- Frames the touch display on the 35° front slope of a thermal cycler and keeps spills out there.
- Datum: centre of the bezel's face, y up the slope, depths below the face.
- Top cover: opening 216 mm wide, lower edge at y -84, lower corner radii 26.5. Its edge is to be hidden.
- Display: 183 x 141 x 7 mm, glass at depth 5, lit area 162 x 122. A 1.5 mm foam frame seals the glass and wants squeezing by a third.
- Steel bracket: front face at depth 12, against the display's back. 2.9 mm tapping screws at x ±99, y -52 and 64 project 8.5 mm from it.
- Deck lip under the upper edge: a foam strip 213 x 4 mm, 3 mm thick, at y 79, standing on depth 4.5.
- USB socket at (-99, -26): body 15 x 7.5 upright, flange 17 x 9 x 1.5, snaps into a 1 mm panel. Lamp at (-99, 42): 7 x 7 hole, 2.5 mm panel.
- Gloved fingers, alcohol wipes, V-0.
- 4,000 a year.

The bezel locates a display, squeezes two foam seals and holds two snap-in parts, and is itself held from behind so that no screw shows. That is a moulding's work, and PC-ABS V0 meets the flame rating.

The plate is 2.5 mm thick and drops into the cover's opening with 0.3 mm of play. A rim 4 mm wide and 1.2 mm high runs along both sides and the bottom and overlaps the cover's edge by 1.5 mm.

The window is 164 x 124 mm, 1 mm a side more than the lit area, with a 45° bevel so that a gloved finger reaches the edge of the screen. Behind it a seat at depth 4 leaves the foam 1 mm of its 1.5. Four bosses end at depth 12, on the bracket, so they set that squeeze and not the screws' torque. A low wall round the display centres it with 0.2 mm a side.

Under the upper edge the plate presses the deck's foam strip from 3 to 2 mm. The USB socket sits in a recess 1.5 mm deep: its flange lies flush, and the 1 mm left suits its snaps.

The part in build123d (millimetres):

```python
"""Bezel. Built on the slope: x across, y up the slope, z out of the face."""

from math import cos, radians, sin
from build123d import *

WALL = 2.5
DRAFT = 0.6
SLOPE_ANGLE = 35
SLOPE = Plane((0, -155, 138), (1, 0, 0), (0, -sin(radians(SLOPE_ANGLE)), cos(radians(SLOPE_ANGLE))))  # middle of the bezel's face
BEZEL_X, BEZEL_LOW, BEZEL_HIGH, BEZEL_R, TRIM = 109.5, -85.5, 83, 28, 4
WINDOW, DISPLAY, DISPLAY_FACE = (164, 124), (183, 141, 7), -5
DISPLAY_SEAT = -4
FRONT_USB, LAMP = (-99, -26), (-99, 42)
BEZEL_SCREWS = [(x, s) for s in (-52, 64) for x in (-99, 99)]
BRACKET_N = DISPLAY_FACE - DISPLAY[2]
CUT = Mode.SUBTRACT


def pad(size, start, end, at=(0, 0), r=0, draft=DRAFT, on=Plane.XY):
    """A block (width, length) or a post (diameter) that has its size at height start and narrows toward end."""
    with BuildPart() as block:
        with BuildSketch(Plane(on.from_local_coords((*at, start)), on.x_dir, on.z_dir * (1 if end > start else -1))):
            if not isinstance(size, tuple):
                Circle(size / 2)
            elif r:
                RectangleRounded(*size, r)
            else:
                Rectangle(*size)
        extrude(amount=abs(end - start), taper=draft)
    return block.part


def prism(on, points, start, end, rounds=None, grow=0, draft=0):
    """An outline extruded from start to end; rounds gives the radius at corners by their number."""
    with BuildPart() as block:
        with BuildSketch(on.offset(start)) as outline:
            Polygon(*points, align=None)
            for k, r in (rounds or {}).items():
                fillet(outline.vertices().sort_by_distance((*points[k], 0))[0], r)
            if grow:
                offset(amount=grow, kind=Kind.INTERSECTION)
        extrude(amount=end - start, dir=on.z_dir, taper=draft)
    return block.part


def grown(size, by):
    return tuple(s + 2 * by for s in size[:2])


def bezel_outline(inset, start, end):
    x, low = BEZEL_X - inset, BEZEL_LOW + inset
    return prism(SLOPE, [(-x, low), (x, low), (x, BEZEL_HIGH + 8), (-x, BEZEL_HIGH + 8)], start, end, {0: BEZEL_R - inset, 1: BEZEL_R - inset})


def bezel_hollows():
    return [pad(grown(WINDOW, 3), 0, -3, r=3.5, draft=45), pad((9.4, 17.4), 0, -1.5, FRONT_USB, 1, 0)]


with BuildPart() as bezel:
    add(SLOPE.to_local_coords(bezel_outline(0, 0, 1.2) - bezel_outline(TRIM, 0, 1.2) + bezel_outline(1.8, -WALL, 0)))
    split(bisect_by=Plane((0, BEZEL_HIGH + 0.5, 0), z_dir=(0, 1, -0.6)), keep=Keep.BOTTOM)
    add(pad(grown(DISPLAY, 1.8), -WALL, DISPLAY_FACE - 1.5) - pad(grown(DISPLAY, 0.2), -WALL, BRACKET_N, draft=-DRAFT))
    add(pad(grown(WINDOW, 6), -WALL, DISPLAY_SEAT, draft=0))
    add([pad(6.5, -WALL, BRACKET_N, at) for at in BEZEL_SCREWS])
    add([pad(2.4, BRACKET_N, -1.8, at) for at in BEZEL_SCREWS], mode=CUT)
    add(bezel_hollows(), mode=CUT)
    add([pad(WINDOW, 0, DISPLAY_FACE, r=0.5, draft=0), pad((7.5, 15), 0, -WALL, FRONT_USB, 0.3, 0), pad((7, 7), 0, -WALL, LAMP, 0.8, 0)], mode=CUT)

result = bezel.part
```
